- Holds the end of a fixed 2 mm hardened gear pin in an aluminium housing, and gives the gear beside it a face to run against.
- Seat: 3.5 mm bore, 1.35 deep, with a 0.1 chamfer.
- The pin must push in by hand and not rattle.
- Worst radial load: about 140 N, for moments at stall. Gear thrust is slight.
- The gear's end face runs 0.35 mm from the housing, with end float included.
- In one of the places the tips of another wheel pass 2.07 mm from the pin's axis, at nearly the same height.
- Greased, -5 to 50 C.
- 4,500 a year, all alike.

One bush has to serve all three places, so the tightest sets the flange. At 4.0 across it stays 0.07 mm clear of the passing wheel tips, and it still overlaps the 3.5 seat enough to stop on the housing. It is 0.3 thick, which leaves the gear 0.05 of float.

The body is 1.3 long in a 1.35 seat, so the flange lands before the end does. The chamfers on seat and body leave 1.1 of that in contact, so at 140 N it presses on the aluminium with 140 / (3.5 x 1.1) = 36 MPa.

I turn it from C360 brass, which cuts cleanly at this size and is kind to the gear's face. The outside is knurled and 0.02 over the seat. The bore is reamed 2.01, because pressing the bush in closes it to the push fit that the pin needs. It comes off the bar complete.

CAD program (build123d, mm):

```python
"""Pin bush. z = 0 is the face under the flange; the flange takes the gear's thrust."""

from build123d import *

PIN_D = 2
CLOSE_PLAY = 0.01
PRESS = 0.02  # over the seat, on the diameter; the body is knurled, and drawn plain
BUSH_D, BUSH_LENGTH, BUSH_FLANGE_D, BUSH_FLANGE = 3.5, 1.3, 4, 0.3  # the flange stays clear of the passing wheel's tips
BUSH_BORE = PIN_D + CLOSE_PLAY  # as reamed; pressing the bush in closes it to a push fit
SMALL_BREAK = 0.1
UP = (Align.CENTER, Align.CENTER, Align.MIN)
DOWN = (Align.CENTER, Align.CENTER, Align.MAX)


def rim(part, z):
    """The edges of a part that lie at height z."""
    return [e for e in part.edges() if abs(e.bounding_box().min.Z - z) < 1e-4 and abs(e.bounding_box().max.Z - z) < 1e-4]


with BuildPart() as p:
    Cylinder((BUSH_D + PRESS) / 2, BUSH_LENGTH, align=DOWN)
    chamfer(rim(p, -BUSH_LENGTH), SMALL_BREAK)
    Cylinder(BUSH_FLANGE_D / 2, BUSH_FLANGE, align=UP)
    with Locations((0, 0, BUSH_FLANGE)):
        CounterSinkHole(BUSH_BORE / 2, BUSH_BORE / 2 + SMALL_BREAK, counter_sink_angle=90)

result = p.part
```
